Each driven wheel of a field robot hangs in a leg made of two upright tubes, joined at the back by a plate that bolts to the frame beam. The tubes' front faces still need to be tied together.

Datum: the centre of the bolt pattern, seen from the front.

- Tubes: steel, 20 mm wide, outer sides 180 mm apart, front faces 30 mm ahead of the back plate.
- Back plate: from 40 mm above the datum to 185 mm below it.
- Its four M8 cap screws sit at ±58 mm across and ±20 mm up. Their heads are 13 mm wide, and they must go in and be tightened from the front.
- Load: 500 N sideways at the ground, 590 mm below the back plate's lower edge.
- Mud, rain and passing hands.
- Yearly need: 30.

Tying the tubes at front and back turns the leg's top into a closed box, which resists sideways racking. The plate covers the same 180 × 225 mm as the back plate.

The load gives 500 N × 0.59 m = 295 N m. Over a height of 225 mm that is 1.3 kN of shear. Even if this plate took it all, 180 × 3 mm would see 2.4 MPa, so 3 mm S235 is ample and welds well to the tubes.

Four 15 mm holes lie over the bolts. A 13 mm screw head passes through with 1 mm all round, and the hole's edge still stays 4.5 mm from the tube's inner side. The leg can therefore be welded up complete and bolted on afterwards.

The outline and holes are laser cut in one go. The plate is tumbled, because its edges lie open to the hand, and coated with the leg.

CAD program (CadQuery, mm):

```python
"""Leg face plate."""

import cadquery as cq

THIN = 3
BEAM = 80
SLOT = 20
LEG_W = 180
LEG_H = 225
LEG_BOLT_X = 58
ACCESS_D = 15
SIDES = (-1, 1)


def corners(w, h, x=0, y=0):
    return [(x + i * w / 2, y + j * h / 2) for i in SIDES for j in SIDES]


def flat_plate(size, thickness, corner, *patterns, middle=(0, 0)):
    """A plate with round corners on z = 0; each pattern is (spots, diameter)."""
    plate = (
        cq.Workplane("XY")
        .center(*middle)
        .rect(*size)
        .extrude(thickness)
        .edges("|Z")
        .fillet(corner)
    )
    for spots, d in patterns:
        plate = plate.cut(cq.Workplane("XY").pushPoints(spots).circle(d / 2).extrude(thickness))
    return plate


LEG_BOLTS = corners(2 * LEG_BOLT_X, 2 * SLOT)

result = flat_plate((LEG_W, LEG_H), THIN, 3, (LEG_BOLTS, ACCESS_D), middle=(0, (BEAM - LEG_H) / 2))
```
